Inside the elbow drum of a palletizer's arm, a cycloidal reducer is screwed up from below against this part, which sits in a 286 mm bore of the steel drum. Centred on the elbow's axis, the reducer has a 206 mm pilot, a 244 mm flange and twelve M10 screws on a 226 mm circle that reach 15 mm beyond the flange; its flange must end up square to the axis although the arm around it is a weldment. The joint passes on 1,900 N m of peak torque and 2.1 kN m of tilt from the forearm, in grease, on 60 machines a year.

Welding the arm will pull any finished seat out of true. So the ring goes in rough and is machined in place, and S235 suits both the laser and the weld.

It is 285.8 mm across, 0.1 mm clear of the drum all round, and 20 mm thick. After welding, the 206 mm pilot is bored and a face 248 mm across is cut 2 mm deep. That covers the reducer's flange and leaves 18 mm for the threads, more than the 15 mm the screws use.

The twelve M10 threads go right through, with 5 mm of steel between them and the pilot bore. At an assumed 25 kN of preload each, friction holds 12 × 25 × 0.15 × 113 = 5,085 N m against 1,900. The tilt adds 4 × 2,100 / (12 × 0.226) = 3.1 kN to the worst screw.

CAD program (FreeCAD, mm):

```python
"""Elbow seat."""

import math
import FreeCAD as App
import Part
from FreeCAD import Vector

ELBOW = dict(drum=299, wall=8,
             case=244, pilot=206, case_circle=226, case_screw=10, case_screws=12)  # RV-110E
REDUCER = dict(seat=20, faced=2, margin=4, register=3)


def disc(d, z0, z1, at=(0, 0)):
    return Part.makeCylinder(d / 2, z1 - z0, Vector(at[0], at[1], z0))


def polar(r, angle):
    return r * math.cos(math.radians(angle)), r * math.sin(math.radians(angle))


def circle_of(d, count):
    return [polar(d / 2, 360 * k / count) for k in range(count)]


def register(joint):
    """Diameter of the bore that locates the seat in its drum."""
    return joint["drum"] - 2 * joint["wall"] + REDUCER["register"]


joint = ELBOW

part = disc(register(joint) - 0.2, 0, REDUCER["seat"])
part = part.cut(disc(joint["pilot"], 0, REDUCER["seat"]))
part = part.cut(disc(joint["case"] + REDUCER["margin"], 0, REDUCER["faced"]))  # faced and bored on the welded arm, in line with the motor's bore in the lid on top of the drum
part = part.cut([disc(joint["case_screw"], 0, REDUCER["seat"], at)
                 for at in circle_of(joint["case_circle"], joint["case_screws"])])

result = part.removeSplitter()
Part.show(result)
```
